The jettisoned half of a space container needs a curved wall between its floor and its roof.

- Floor and roof are half discs of 89 mm radius, each 5 mm thick, with 178 mm between them.
- A straight bar, 8 mm deep, lies along the outside of each free edge for the full height. M2 screws pass through bar and wall into floor and roof, 2.5 mm back from the opening and 2.5 mm from each end.
- At launch a cord pulls one bar with 300 N toward the other half of the container. It is fixed to the bar's outer face, and pulls 7 mm outside the middle of the wall's sheet. The wall must spread this along its height.
- The half is thrown off by a small spring, so every gram costs speed.
- -80 to +80 °C; two a year.

The load is small for the area. Bonded along an 8 × 188 mm strip, the bar puts 300 / 1,504 = 0.2 MPa into the adhesive, and the sheet's full section of 94 mm² sees about 3 MPa. The pull also twists the bar, by 300 × 7 = 2,100 N·mm. If the sheet alone had to resist that, it would bend at 2,100 / (188 × 0.5² / 6) = 270 MPa, past its yield of about 190 MPa. The far stiffer bar takes the twist to floor and roof instead. There the M2 screw at each end, 2.5 mm from the bar's edge, holds about 1,050 / 2.5 = 420 N, under half the 930 N proof load of class A2-70, so the screws must not be left out in favour of the bond. Mass and handling decide the thickness, not strength. At 0.5 mm the wall weighs about 70 g, and 1 mm would double that.

I take 5052-H32, which rolls without cracking. The blank is laser-cut flat with its holes and then rolled to a half cylinder of 89 mm inside radius, 188 mm tall, so it covers the edges of floor and roof.

Rolling shifts holes a little, so the four screw holes are 2.4 mm, the medium clearance for M2, rather than the close 2.2 mm. The wall is painted, but the strips to be bonded stay bare: paint would be the weakest layer in the joint.

The part in build123d (millimetres):

```python
"""Cover wall, of the half that is thrown off. What depends on "base" belongs to the other half's wall, and is left out here."""

import math
from build123d import *

SHELL_R = 89
WALL_T = 0.5
TRAY_T = 5
TRAY_EDGE = 5
FILM_T = 0.3
INNER_H = 178
WALL_H = INNER_H + 2 * TRAY_T
FEET_X = (0, -63)
FEET_W = 10
FEET_ROOM = 6.5
CUTTER_HOLE, GROMMET = (152, 58), (5.9, 3.3, 3)
PORT_ANGLE = 62
PORT_Z = 134
PORT_SCREWS = (-11, 11)
PLATE_Z = 66
GUIDE_NOSE = (9, 25)
SPRING_UP = 30
JACK_Z = 72
JACK_HOLE = 4
NOSE_Z = [PLATE_Z + SPRING_UP + s * GUIDE_NOSE[1] / 2 for s in (-1, 1)]
CLEAR = {1.6: 1.8, 2: 2.2, 2.5: 2.7, 3: 3.2}
DOWN = (Align.CENTER, Align.CENTER, Align.MAX)


def drilled(d, depth, point=False):
    Cylinder(d / 2, depth, align=DOWN, mode=Mode.SUBTRACT)
    if point:
        with Locations((0, 0, -depth)):
            Cone(0, d / 2, 0.3 * d, align=DOWN, mode=Mode.SUBTRACT)


def arc_sheet(inner, t, angle):
    """The section of a sheet rolled about the origin, even about +y."""
    with BuildSketch() as section:
        with BuildLine():
            a, b = (CenterArc((0, 0), r, 90 - angle / 2, angle) for r in (inner, inner + t))
            Line(a @ 0, b @ 0)
            Line(a @ 1, b @ 1)
        make_face()
    return section.sketch


def wall_holes(base):
    """Radial holes as (angle, z above the wall's lower edge, diameter)."""
    end = math.degrees(TRAY_EDGE / 2 / SHELL_R)
    holes = [(a, z, CLEAR[2] + 0.2) for a in (end, 180 - end) for z in (TRAY_T / 2, WALL_H - TRAY_T / 2)]
    if base:
        holes += [(PORT_ANGLE, PORT_Z + z - FILM_T, CLEAR[2] + 0.2) for z in PORT_SCREWS]
        holes += [(PORT_ANGLE, PORT_Z - FILM_T, 7), (CUTTER_HOLE[0], CUTTER_HOLE[1] - FILM_T, GROMMET[0] + 0.1), (90, JACK_Z - FILM_T, JACK_HOLE)]
    return holes


def wall_windows(base):
    """Cut-outs as (from angle, to angle, from z, to z). Only the other half's wall has any; this one has none."""
    angle, half, deep = lambda x: math.degrees(math.acos(x / SHELL_R)), GUIDE_NOSE[0] / 2 + 0.5, TRAY_T + 0.2
    feet = [(angle(x + FEET_W / 2) - FEET_ROOM, angle(x - FEET_W / 2) + FEET_ROOM, *z) for x in FEET_X for z in ((-1, deep), (WALL_H - deep, WALL_H + 1))]
    return feet + [(angle(half), angle(-half), NOSE_Z[0] - FILM_T - 0.5, NOSE_Z[1] - FILM_T + 0.5)] if base else []


base = False

with BuildPart() as wall:
    extrude(arc_sheet(SHELL_R, WALL_T, 180), amount=WALL_H, dir=(0, 0, 1))
    for angle, z, d in wall_holes(base):
        with Locations(Rot(0, 0, angle) * Pos(SHELL_R + 2, 0, z) * Rot(0, 90, 0)):
            drilled(d, 4)
    for start, end, low, high in wall_windows(base):
        window = Pos(0, 0, low) * Rot(0, 0, (start + end) / 2 - 90) * arc_sheet(SHELL_R - 1, 2, end - start)
        extrude(window, amount=high - low, dir=(0, 0, 1), mode=Mode.SUBTRACT)

result = wall.part
```
